Six 18 mm balls on a 55.4 mm circle must stay in one plane inside a steering joint, and this piece holds them there between a housing with a 63 mm spherical bore and a race with a 52.94 mm sphere, both about the same centre. The joint bends up to 46°, the piece swivels half as far, and at 40° a ball may push it along the axis with about 5 kN. At assembly the race, 24 mm long, goes in through one end, and each ball enters only when the piece is swung 37° out of the housing's mouth. Yearly need: 20,000.

The cage is a ring between two concentric spheres, 62.94 mm outside and 53 mm inside, turned from 16MnCr5 tube, carburised and ground. It is 28 mm long.

One end opens to 51.2 mm, so the race can go in turned at a right angle and then swing flat. The other end narrows to 45 mm.

The six windows are 18.02 mm wide, which leaves a ball 0.02 mm of play; any more would let the ball plane wander. They are 24 mm long because the balls shift round the cage as it tips, most of all at the 37° needed for assembly. That gives each ball 3 mm on either side. The price is a narrow web between windows, 2.8 mm at the inner surface and 8.3 mm at the outer.

The window corners are rounded to 6 mm, and 5 mm rims remain beside the windows. The rims under the 5 kN push are the point to test.

CAD program (CadQuery, mm):

```python
"""Fixed cage."""

from math import sqrt
import cadquery as cq

BALLS, BALL_R = 6, 9
SPHERE_PLAY = 0.03
WINDOW_CORNER = 6
FIXED_RACE_R = 26.5
SPHERE_R = 31.5
FIXED_CAGE_Z, FIXED_CAGE_OPENING = (-14, 14), 25.6
FIXED_WINDOW = (24, 2 * BALL_R + 0.02)  # long enough to swing the cage to 37 degrees, where the balls go in
BORE_R = 32


def at_height(sphere_r, z):
    return sqrt(sphere_r**2 - z**2), z


def at_radius(sphere_r, r):
    return r, sqrt(sphere_r**2 - r**2)


def fixed_cage_body(outer=SPHERE_R - SPHERE_PLAY, inner=FIXED_RACE_R):
    back, front = FIXED_CAGE_Z
    return (
        cq.Workplane("XZ")
        .moveTo(*at_height(outer, front))
        .threePointArc((outer, 0), at_height(outer, back))
        .lineTo(*at_height(inner, back))
        .threePointArc((inner, 0), at_radius(inner, FIXED_CAGE_OPENING))
        .lineTo(FIXED_CAGE_OPENING, front)
        .close()
        .revolve(360, (0, 0, 0), (0, 1, 0))
    )


def windowed(window, cage):
    cutter = (
        cq.Workplane("YZ")
        .rect(*window)
        .extrude(BORE_R, both=True)
        .edges("|X")
        .fillet(WINDOW_CORNER)
    )
    for k in range(BALLS // 2):
        cage = cage.cut(cutter.rotate((0, 0, 0), (0, 0, 1), 360 * k / BALLS))
    return cage


result = windowed(FIXED_WINDOW, fixed_cage_body())
```
